- Input shaft of a hand gearbox: carries torque from a handwheel to a worm. Datum: middle of the worm, positive towards the wheel.
- Worm: 12 mm bore, fixed by a 4 mm cross pin at -17.
- Two plain bearings, 12 mm bore, from 28.3 to 36.3 on either side.
- Behind the far bearing a plug closes the hole at -36.3.
- A lip seal sits at 36.3 to 39.3. It is slid on from the wheel's end after the shaft is in.
- Wheel hub: 12 mm bore from 111 to 144.5, with a 4 mm cross pin at 123.
- Load: 250 N at the wheel's rim, on a 95 mm radius, 157 mm from the datum.
- Exposed to rain between gearbox and wheel.
- 5,000 a year.

The overhang matters more than the torque. At the outer edge of the bearing, 250 N acts on an arm of 121 mm: 30 Nm of bending, or about 180 MPa in a 12 mm shaft. The torque of 24 Nm adds 71 MPa of shear. Together that is about 220 MPa, which leaves mild steel almost no margin. I take 42CrMo4 bar, bought tempered, which yields at 650 MPa or more.

The shaft has no steps. It is ground to 11.95 mm over its whole 180 mm, so it slides through bearings and worm from one side. It ends at -35.5, which is 0.8 mm short of the plug, and flush with the wheel hub at 144.5.

Two 4 mm cross holes take the pins. Each is countersunk to about 5 mm on both sides, and the ends are chamfered 0.8 mm. The seal's lip has to pass the outer hole and end, and a sharp edge would cut it. Zinc plating protects the exposed length.

The part in FreeCAD (millimetres):

```python
"""Shaft. Origin at the middle of the worm, z toward the handwheel."""

import FreeCAD as App
import Part
from FreeCAD import Vector

PLAY = 0.05
WORM_PIN = -17
SEAL_X = 36.3
SHAFT_D, SHAFT_CHAMFER, PIN_D, PIN_SINK, SHAFT_END = 12, 0.8, 4, 5.2, SEAL_X - 0.8
WHEEL_X = 157
DISH_DEPTH = 18
HUB_L = 28
HUB_SPIGOT_L = 5.5
HUB_PIN = 12
HUB_X = WHEEL_X - DISH_DEPTH - HUB_L
SHAFT_OUT = HUB_X + HUB_L + HUB_SPIGOT_L
SHAFT_PINS = (WORM_PIN, HUB_X + HUB_PIN)

shaft = Part.makeCylinder((SHAFT_D - PLAY) / 2, SHAFT_END + SHAFT_OUT, Vector(0, 0, -SHAFT_END))
shaft = shaft.makeChamfer(SHAFT_CHAMFER, [e for e in shaft.Edges if isinstance(e.Curve, Part.Circle)])
for z in SHAFT_PINS:
    shaft = shaft.cut(Part.makeCylinder(PIN_D / 2, SHAFT_D, Vector(-SHAFT_D / 2, 0, z), Vector(1, 0, 0)))
    for side in (-1, 1):
        # 90 degree countersink: no sharp edge passes the seal's lip
        sink = Part.makeCone(PIN_SINK / 2, 0, PIN_SINK / 2, Vector(side * SHAFT_D / 2, 0, z), Vector(-side, 0, 0))
        shaft = shaft.cut(sink)

result = shaft
Part.show(result)
```
